In a small belt-driven compressor the belt pulley also carries the crank pin, and this shaft holds that pulley in its bearings at 3,550/min. Measure along the axis from the connecting rod's mid-plane. The pulley's reamed bore, 14.98 mm H6, runs from 7 to 29, and its hub ends in a 20 mm shoulder. Two 6002 ball bearings (15 x 32 x 9) sit at 29 to 38 and 62 to 71, with a spacer tube between them. The housing ends at 75. The rod pushes with 1.27 kN at 0, once a turn and always at the same crank angle; the belt pulls the other way and may be ignored. The pulley must not slip or walk off. 100,000 shafts are needed a year.

Belt and rod both act on the pulley, so the shaft carries bending and hardly any torque. The moment is greatest at the middle of the first bearing: 1,270 N x 33.5 mm = 42.5 N m, or about 128 MPa in a 15 mm shaft. 42CrMo4 bears that repeated load with a good margin.

The pulley's hub and the spacer already locate the bearings, so the shaft needs no shoulder. It is one diameter, 15.01 mm, over its whole 68 mm, and can be turned and then ground centreless. Ground to h5, it is 0.011 to 0.030 mm tight in the pulley and a light press in the bearings.

A groove, 14.3 mm across, begins 0.1 mm beyond the second bearing and takes a standard 15 x 1 circlip. It lies outside both bearings, where there is no bending. Both ends are chamfered to lead into the press fits.

The part in CadQuery (millimetres):

```python
"""Crankshaft."""

import cadquery as cq

PULLEY_Z = 7
BEARING_TOP = 71
SHAFT_TOP = 75
CLIP_GROOVE = (14.3, BEARING_TOP + 0.1, BEARING_TOP + 1.2)
SHAFT = 15.01

r, (d, z0, z1) = SHAFT / 2, CLIP_GROOVE

result = (
    cq.Workplane("XZ")
    .polyline([
        (0, PULLEY_Z),
        (r - 0.5, PULLEY_Z),
        (r, PULLEY_Z + 1),
        (r, z0),
        (d / 2, z0),
        (d / 2, z1),
        (r, z1),
        (r, SHAFT_TOP - 1),
        (r - 0.5, SHAFT_TOP),
        (0, SHAFT_TOP),
    ])
    .close()
    .revolve(360, (0, 0, 0), (0, 1, 0))
)
```
